Design the fixed rail of a linear guide, 1000 mm long, 20 wide and 17.5 high, each within 0.05. Heights are from the bed, widths from the centreline.

- Bed: flat, with a side shoulder. M5 socket screws from above at 60 pitch, the first 20 from each end; heads must sit below the top.
- Balls: four rows of 4 mm balls, centres at ±10, heights 10.8 and 17.2. They press at 45° toward the rail's middle, 1046 N each when they share the full load evenly, and roll the full length.
- Ball retainers on the carriage come in to ±7.0 between heights 7.4 and 9.6; stay clear of them.
- Rubber lips wipe the whole section above 4.7, bent 0.2 by it, and climb on at either end. Under each leg a strip wipes a 45° flank that passes through ±9.4 at height 4.6.

Chips and coolant mist. We need 50,000 a year.

The section is the same all along, so I start from a cold-drawn C45 profile, sawn 1 mm over length, drilled, induction hardened, straightened and ground. The ends are ground too, as a saw can't hold 1000 within 0.05. C45 hardens at the tracks without a carburising step on a metre-long bar.

The lower balls push up under the head, so the rail needs a waist. At 13.2 wide it clears the retainers by 0.4 a side and still leaves 1.85 of steel beside the 9.5 counterbores. The waist's lower flank runs at 45° from the foot, where the strips wipe.

Four grooves of 2.08 radius lie in the head's bevels, their centres set off by 0.08 so that each ball touches at 45°.

Seventeen holes of 6 take the screws. The counterbores are 8.5 deep, so a 5 mm head sits 3.5 below the top, with 9 of steel under it. End edges and groove mouths are chamfered 0.5, and the counterbores 0.3, because lips and balls pass over them. Left open, the counterbores would gather chips, which then get under the lips. So seventeen plastic caps for a 9.5 bore go with each rail, to be pressed in flush with a flat block once it is screwed down. They fit in the 3.5 above the screw heads; the chamfer leads them in, and leaves only a groove 0.3 deep round each.

The model, in FreeCAD:

```python
"""Rail."""

import math
import FreeCAD as App
import Part
from FreeCAD import Vector

RAIL_L, RAIL_W, RAIL_H = 1000, 20, 17.5
RAIL_HOLES, RAIL_PITCH = 17, 60
BOLT_D, SINK_D, SINK_DEEP = 6, 9.5, 8.5  # for M5 socket screws, each under a flush plastic cap
WAIST_W, FOOT_H, FOOT_CHAMFER = 13.2, 4, 0.7
END_CHAMFER, BREAK = 0.5, 0.3  # edges that hands, seals and balls pass
HEAD_Z, HEAD_CHAMFER = 14, 2.5  # middle of the head; the grooves lie in its four bevels
BALL_D, GROOVE_R, CONTACT = 4, 2.08, 45
ROW_X, ROW_Z = 10, 3.2  # loaded rows, from the middle of the rail's head
SIDES = (1, -1)
FRONT = App.Placement(Vector(), App.Rotation(Vector(1, 0, 0), 90))  # sections are drawn here; their z is -y


def corners(x, z):
    """Four places, symmetric about the middle of the rail's head."""
    return [(i * x, HEAD_Z + k * z) for i in SIDES for k in SIDES]


def grooves(way):
    """Groove centres of the rail (1) or the body (-1), set off so that the balls touch at the contact angle."""
    off = way * (GROOVE_R - BALL_D / 2)
    return corners(ROW_X + off * math.cos(math.radians(CONTACT)), ROW_Z + off * math.sin(math.radians(CONTACT)))


WAIST_DEEP, LAND = (RAIL_W - WAIST_W) / 2, RAIL_H - HEAD_CHAMFER - HEAD_Z
WAIST = [(RAIL_W / 2, FOOT_H), (WAIST_W / 2, FOOT_H + WAIST_DEEP), (WAIST_W / 2, HEAD_Z - LAND - WAIST_DEEP), (RAIL_W / 2, HEAD_Z - LAND)]


def polygon(points, z=0):
    vectors = [Vector(x, y, z) for x, y in points]
    return Part.makePolygon(vectors + vectors[:1])


def rail_section():
    w, c = RAIL_W / 2, FOOT_CHAMFER
    half = [(w - c, 0), (w, c), *WAIST, (w, HEAD_Z + LAND), (w - HEAD_CHAMFER, RAIL_H)]
    section = Part.Face(polygon(half + [(-x, z) for x, z in reversed(half)]))
    for x, z in grooves(1):
        circle = Part.Circle(Vector(x, z, 0), Vector(0, 0, 1), GROOVE_R)
        section = section.cut(Part.Face(Part.Wire(circle.toShape())))
    return section.Faces[0]


def flare(r, wider, long):
    """A lead-in at the mouth of a bore or groove that runs along -z."""
    return Part.makeCone(r - wider, r + wider, 2 * long, Vector(0, 0, -2 * long))


def both_ends(half_length):
    out = App.Placement(Vector(0, 0, half_length), App.Rotation())
    return [App.Placement(Vector(), App.Rotation(Vector(0, 0, 1), turn)) * FRONT * out for turn in (0, 180)]


def waist_outline(wider, z):
    """The waist with all its sides, two of them at 45 degrees, moved outward."""
    outer = wider * math.tan(math.radians(67.5))
    inner = wider * math.tan(math.radians(22.5))
    moves = [(wider, -outer), (-wider, -inner), (-wider, inner), (wider, outer)]
    return polygon([(x + dx, y + dy) for (x, y), (dx, dy) in zip(WAIST, moves)], z)


def waist_lead_in():
    """Chamfers both waists at an end of the rail, where the seals' lips climb on."""
    outlines = [waist_outline(END_CHAMFER, 0), waist_outline(-END_CHAMFER, -2 * END_CHAMFER)]
    lead_in = Part.makeLoft(outlines, True, True)
    return [lead_in, lead_in.mirror(Vector(), Vector(1, 0, 0))]


rail = Part.makeBox(RAIL_W, RAIL_L, RAIL_H, Vector(-RAIL_W / 2, -RAIL_L / 2, 0))
end_edges = [e for e in rail.Edges if abs(e.CenterOfMass.y) > RAIL_L / 4]
rail = rail.makeChamfer(END_CHAMFER, end_edges)

profile = rail_section().translated(Vector(0, 0, -RAIL_L / 2)).extrude(Vector(0, 0, RAIL_L))
rail = rail.common(profile.transformed(FRONT.toMatrix()))

for end in both_ends(RAIL_L / 2):
    tools = waist_lead_in()
    for x, z in grooves(1):
        tools.append(flare(GROOVE_R, END_CHAMFER, END_CHAMFER).translated(Vector(x, z, 0)))
    for tool in tools:
        rail = rail.cut(tool.transformed(end.toMatrix()))

for i in range(RAIL_HOLES):
    y = (i - (RAIL_HOLES - 1) / 2) * RAIL_PITCH
    rail = rail.cut(Part.makeCylinder(BOLT_D / 2, RAIL_H, Vector(0, y, 0)))
    rail = rail.cut(Part.makeCylinder(SINK_D / 2, SINK_DEEP, Vector(0, y, RAIL_H - SINK_DEEP)))
    rail = rail.cut(flare(SINK_D / 2, BREAK, BREAK).translated(Vector(0, y, RAIL_H)))

result = rail
Part.show(result)
```
